- Closes the front of a crawler's outer side plate and guides the slider that carries the idler axle.
- Datum: idler axle; x outward from the track's middle, z towards the floor.
- Side plate: ends 6 behind the axle, x 14.5 to 27.5, z ±21.5. At x 21 it has M3 threads at z ±14.5 and 3 mm dowels at z ±9.3, standing out 3.5.
- Slider: phosphor bronze, 11.85 high, from 4 behind to 9.5 ahead; needs 2.1 of forward travel.
- An M3 screw enters the slider's front at x 21, its head's underside 20.8 ahead. The head must stop the slider after 0.3 of rearward travel. An M3 nut, 2.4 thick, is locked on the screw behind this part. For a change of belt the screw is turned out: the nut then pushes on this part with 110 N, and the slider is jacked back by 2.
- Pipe wall: radius 148.3, centred at x -61.5, z -99.4.
- Belt lugs reach radius 29.
- Dirty water; 30 a year.

At 30 a year this is milled from 316, which resists the water and does not gall against the bronze slider.

The outline continues the side plate and ends in a 21.5 mm radius about the axle, well inside the belt's lugs, so the belt meets obstacles first. A slot 12 mm high guides the slider with 0.15 mm of play. It ends 14 mm ahead of the axle: 4.5 mm beyond the slider, which is the nut's 2.4 mm plus the 2.1 mm of travel.

In front of the slot, 6.5 mm of metal remains. The nut pushes on its back, and the screw's head meets a seat at 20.5 mm, which leaves the 0.3 mm gap.

The outer edge is chamfered by 4.5 mm. On the floor side that would leave only 0.8 mm to the pipe wall, so that edge gets 8.5 mm and clears it by 3 mm. Two dowels place the cap and two M3 screws from the front hold it.

The part in build123d (millimetres):

```python
"""Right outer cap. The origin is the track's middle, 57 behind the idler axle; -y is ahead, and +z is towards the floor."""

from build123d import *

CLEAR = {1.6: 1.8, 2: 2.4, 2.5: 2.9, 3: 3.4, 4: 4.5, 5: 5.5}
SINK = {1.6: 3.4, 2: 4.3, 2.5: 5, 3: 6, 4: 7.5}
POINT = 0.3  # length of a drill's point, in diameters
DOWEL_D = 3
DOWEL_DEPTH = 4.5
PRESS = 0.03
LUG_PITCH, LUGS_ROUND_WHEEL, LUGS = 19, 8, 20
AXLE_Y = (LUGS - LUGS_ROUND_WHEEL) * LUG_PITCH / 4  # drive axle behind the module's middle, idler ahead of it
PLATE_OUT = 27.5
CAP_IN = 14.5
PLATE_R, PLATE_CHAMFER = 21.5, 4.5
SEAM_Y = -51
CHAMFER_RUN_OUT = 0.5  # the section of the floor side's chamfer reaches this far past the edge
OUTER_PADS = ((-1,), (1,))
KEEL_CHAMFER = 8.5  # below on the outer plates and caps, which it keeps 3 clear of the wall of a DN 300 pipe (EN 1401, bore 296.6)
CAP_MID = (CAP_IN + PLATE_OUT) / 2
CAP_SCREW_Z = 14.5
CAP_SEAT_Y = -67
JACK_SEAT_Y = -77.5
CAP_DOWELS = [(CAP_MID, -9.3), (CAP_MID, 9.3)]
SLOT_H, SLOT_END, SLOT_R = 12, -71, 2.6
TOP = (Align.CENTER, Align.CENTER, Align.MAX)


def on_y(y, spots, way=1):
    return [Pos(x, y, z) * Rot(-90 * way, 0, 0) for x, z in spots]


def sunk(sites, depth):
    return [site * Pos(0, 0, -depth) for site in sites]


def bored(sites, d, depth, lead=0):
    with Locations(*sites):
        Cylinder(d / 2, depth, align=TOP, mode=Mode.SUBTRACT)
        if lead:
            Cone(d / 2, d / 2 + lead, lead, align=TOP, mode=Mode.SUBTRACT)


def drilled(sites, d, depth, lead=0):
    bored(sites, d, depth, lead)
    with Locations(*sunk(sites, depth)):
        Cone(0, d / 2, POINT * d, align=TOP, mode=Mode.SUBTRACT)


def counterbored(sites, m, sink, depth):
    bored(sites, CLEAR[m], depth)
    bored(sites, SINK[m], sink)


def edge_chamfer(side, width):
    """The section of a chamfer along the top or bottom of a plate or cap, at their seam."""
    reach, path = width + CHAMFER_RUN_OUT, PLATE_R + CHAMFER_RUN_OUT
    with BuildSketch(Plane.XZ.offset(-SEAM_Y)) as sketch:
        Polygon((PLATE_OUT - reach, side * path), (PLATE_OUT, side * (path - reach)), (PLATE_OUT, side * path), align=None)
    return sketch.sketch


pads = OUTER_PADS[0]

tip = -AXLE_Y - PLATE_R
with BuildPart() as cap:
    with BuildSketch(Plane.YZ.offset(CAP_IN)):
        with Locations((-AXLE_Y, 0)):
            Circle(PLATE_R)
            Rectangle(2 * PLATE_R, 2 * PLATE_R, align=(Align.MIN, Align.CENTER))
        with Locations((SEAM_Y, 0)):
            Rectangle(2 * PLATE_R, 2 * PLATE_R, align=(Align.MIN, Align.CENTER), mode=Mode.SUBTRACT)
    extrude(amount=PLATE_OUT - CAP_IN)
    chamfer(cap.faces().sort_by(Axis.X)[-1].edges().sort_by(Axis.Y)[:-1], PLATE_CHAMFER)
    for side in {-1, 1} - set(pads):
        extrude(edge_chamfer(side, KEEL_CHAMFER), SEAM_Y - tip, dir=(0, -1, 0), mode=Mode.SUBTRACT)
    with BuildSketch(Plane.YZ.offset(CAP_IN)):
        with Locations((SEAM_Y, 0)):
            RectangleRounded(2 * (SEAM_Y - SLOT_END), SLOT_H, SLOT_R)
    extrude(amount=PLATE_OUT - CAP_IN, mode=Mode.SUBTRACT)
    counterbored(on_y(tip, [(CAP_MID, -CAP_SCREW_Z), (CAP_MID, CAP_SCREW_Z)], -1), 3, CAP_SEAT_Y - tip, SEAM_Y - tip)
    counterbored(on_y(tip, [(CAP_MID, 0)], -1), 3, JACK_SEAT_Y - tip, SLOT_END - tip)
    drilled(on_y(SEAM_Y, CAP_DOWELS), DOWEL_D + PRESS, DOWEL_DEPTH)

result = cap.part
```
